Soil and drizzle fall on the shoulder joint of a rover's arm, and this cover turns with the arm and shields the joint. Datum is the joint's axis and the output face of its reducer, with heights outward. The fixed ring of the reducer is 112 mm across up to a shoulder 6 mm below the face. Its screw heads stand on that shoulder, reach out to a 110 mm circle and end 2 mm below the face. On the face lies the arm's plate, 10 mm thick: a disc of 40 mm radius that runs off upward as a 56 mm wide arm. On it stand six screw heads, 10 mm across and 6 mm high, evenly spaced on a 57 mm circle, one of them straight up the arm from the axis. The plate has a 24 mm centre hole and M3 threads at (-12, -25) and (16, -10), x across the arm and y along it. The flat top of the turret, over which the cover turns, lies 58 mm below the axis. The cover carries no load but knocks. One is made a year.

A single rounded shell that must clear a plate and six screw heads is awkward to machine and not worth a mould, so it is sintered in PA12.

The shell is 114 mm across, 1 mm beyond the fixed ring all round, and turns 1 mm above the turret. Its rim ends 5 mm below the output face, 1 mm over the fixed ring's shoulder. The wall is 2 mm and the roof 2.6 mm. Below the face the bore grows from 110 to 111.4 mm, so the rim turns 0.7 mm clear of the fixed screw heads and keeps 1.3 mm of wall. The roof's underside lies at 16.4 mm, just 0.4 mm above the heads on the plate. An edge radius of 18 mm sheds soil. The plate's outline is cut out of the side with 0.3 mm of play, so the arm passes through.

A ring of 23.7 mm reaches 3 mm into the plate's centre hole and centres the cover. Two bosses stand on the plate over the M3 threads, so the screws don't bend the roof. Shallow seats above them take small metal blocks that spread the screws' grip. The rim is a shield, not a seal. A shorter one that stopped above the fixed screw heads, 1 mm below the output face, would leave a slot of 5 mm open over the fixed ring's shoulder, and soil would fall through onto the heads. The cut for the arm runs on through the rim, or the cover wouldn't go over the plate, and so the cover alone leaves a gap 57 mm wide behind the arm, where soil still gets in. To close it, the plate's designer is asked for a separate PA12 arc, glued to the back of the plate and centred on the joint's axis: 56 mm wide and 5 mm high, with a bore of 111.4 mm and an outside of 120 mm. It carries the rim's line on across the gap, with 0.3 mm of play at each end.

CAD program (CadQuery, mm):

```python
"""Shoulder cover. Rounded housing that turns with the upper arm, over the reducer's seal and the screws of its output."""

import math
import cadquery as cq

CLEAR = {2: 2.4, 2.5: 2.9, 3: 3.4, 4: 4.5, 5: 5.5, 6: 6.6, 8: 8.2}
PRINT_PLAY = 0.3
CLAMP = (56, 23, 36)
SHOULDER_CLAMPS = (80, 126)
ARM_PLATE_T = 10
DOME_D, DOME_Z, DOME_EDGE, DOME_WALL = 114, (-5, 19), 18, 2  # the shoulder's cover, from the reducer's output face
DOME_RIM_BORE = 111.4  # below the output face, where the rim turns round the reducer's fixed screw heads
DOME_BLOCK, DOME_BLOCKS = (20, 14, 6), {(-12, -25): -25, (16, -10): 90}  # places and turns
SHOULDER_PILOT = 24


def polar(r, degrees):
    return r * math.cos(math.radians(degrees)), r * math.sin(math.radians(degrees))


def top(z):
    return cq.Workplane("XY", origin=(0, 0, z))


def lobes(*circles):
    """The outline that a band takes anticlockwise round circles (x, y, r); a negative r is a hollow."""
    def normal(a, b):
        return math.degrees(math.atan2(b[1] - a[1], b[0] - a[0]) - math.acos((a[2] - b[2]) / math.dist(a[:2], b[:2])))

    def on(circle, angle):
        x, y = polar(circle[2], angle)
        return circle[0] + x, circle[1] + y

    sketch = cq.Workplane("XY").moveTo(*on(circles[0], normal(circles[-1], circles[0])))
    for before, here, after in zip(circles[-1:] + circles, circles, circles[1:] + circles[:1]):
        come, go = normal(before, here), normal(here, after)
        sweep_angle = (go - come) % 360 - (360 if here[2] < 0 else 0)
        sketch = sketch.threePointArc(on(here, come + sweep_angle / 2), on(here, go)).lineTo(*on(after, go))
    return sketch.close()


def upper_arm_outline(grown=0):
    x, end = CLAMP[0] / 2 - 4, SHOULDER_CLAMPS[1] + CLAMP[2] / 2 - 4
    return lobes(*[(u, v, r + grown) for u, v, r in ((0, 0, 40), (x + 34, 50, -30), (x, end, 4), (-x, end, 4), (-x - 34, 50, -30))])


def cushion(d, span, edge):
    """A disc raised from and to these heights, with its upper edge rounded."""
    return top(span[0]).circle(d / 2).extrude(span[1] - span[0]).faces(">Z").edges().fillet(edge)


(rim, crown), (length, width, height) = DOME_Z, DOME_BLOCK
places = list(DOME_BLOCKS)

part = (
    cushion(DOME_D, DOME_Z, DOME_EDGE)
    .cut(cushion(DOME_D - 2 * DOME_WALL, (rim, crown - DOME_WALL - 0.6), DOME_EDGE - DOME_WALL))
    .cut(top(rim).circle(DOME_RIM_BORE / 2).extrude(-rim))
    .cut(upper_arm_outline(PRINT_PLAY).extrude(ARM_PLATE_T - rim).translate((0, 0, rim)))
    .union(top(ARM_PLATE_T).pushPoints(places).circle(4).extrude(crown - 1 - ARM_PLATE_T))
)

# pilots in the plate
pilot = (
    top(ARM_PLATE_T - 3)
    .circle((SHOULDER_PILOT - PRINT_PLAY) / 2)
    .circle((SHOULDER_PILOT - 5) / 2)
    .extrude(crown - 1 - (ARM_PLATE_T - 3))
    .faces("<Z").edges().chamfer(0.5)
)
part = part.union(pilot)

for (x, y), turn in DOME_BLOCKS.items():
    seat = (
        cq.Workplane("XY")
        .box(length + PRINT_PLAY, width + PRINT_PLAY, height, centered=(True, True, False))
        .rotate((0, 0, 0), (0, 0, 1), turn)
        .translate((x, y, crown - 1))
    )
    part = part.cut(seat)

result = part.cut(top(0).pushPoints(places).circle(CLEAR[3] / 2).extrude(crown))
```
